Two banks of voltage regulators sit beside a liquid-cooled chip, and each must shed 45 W into the cold plate's copper underside above it. Please design what fills the gap; with one per bank, that makes 40,000 a year.

A bank's top is flat, 14 x 36. The gap over it is 1.35 when the plate is first fitted, and closes to 1.2 after the first warm-up. Between regulator and copper we can spare 25 K. The same springs that close this gap press the plate onto the chip, so each filler may hold back 30 N at most once it has settled. It is renewed whenever the plate comes off, and must then leave both faces without tools.

Conductivity comes first. Over 14 x 36 and a 1.35 gap, a 3 W/mK sheet would cost 40 K. Ceramic-filled silicone of 6 W/mK costs 45 x 1.35/(0.006 x 504) = 20 K at first, and 18 K when the gap has closed.

The second limit is force, so the silicone is a putty grade, not a springy rubber. It relaxes to about 0.02 MPa, which is 10 N over the bank.

A thickness of 1.5 is squeezed by 10% at fitting and 20% after warm-up, so it touches both faces from the start. Its own tack holds it, and what clings at a change is wiped off with alcohol.

The plan matches the bank. A plain rectangle with R2 corners is cut from sheet on a steel-rule die.

CAD program (FreeCAD, mm):

```python
"""Gap pad."""

import FreeCAD as App
import Part
from FreeCAD import Vector

GAP_L = 14
GAP_W = 36
GAP_T = 1.5
GAP_R = 2

pad = Part.makeBox(GAP_L, GAP_W, GAP_T, Vector(-GAP_L / 2, -GAP_W / 2, 0))
upright_edges = [
    e for e in pad.Edges
    if abs(e.Vertexes[0].Z - e.Vertexes[1].Z) > GAP_T / 2
]
result = pad.makeFillet(GAP_R, upright_edges)

Part.show(result)
```
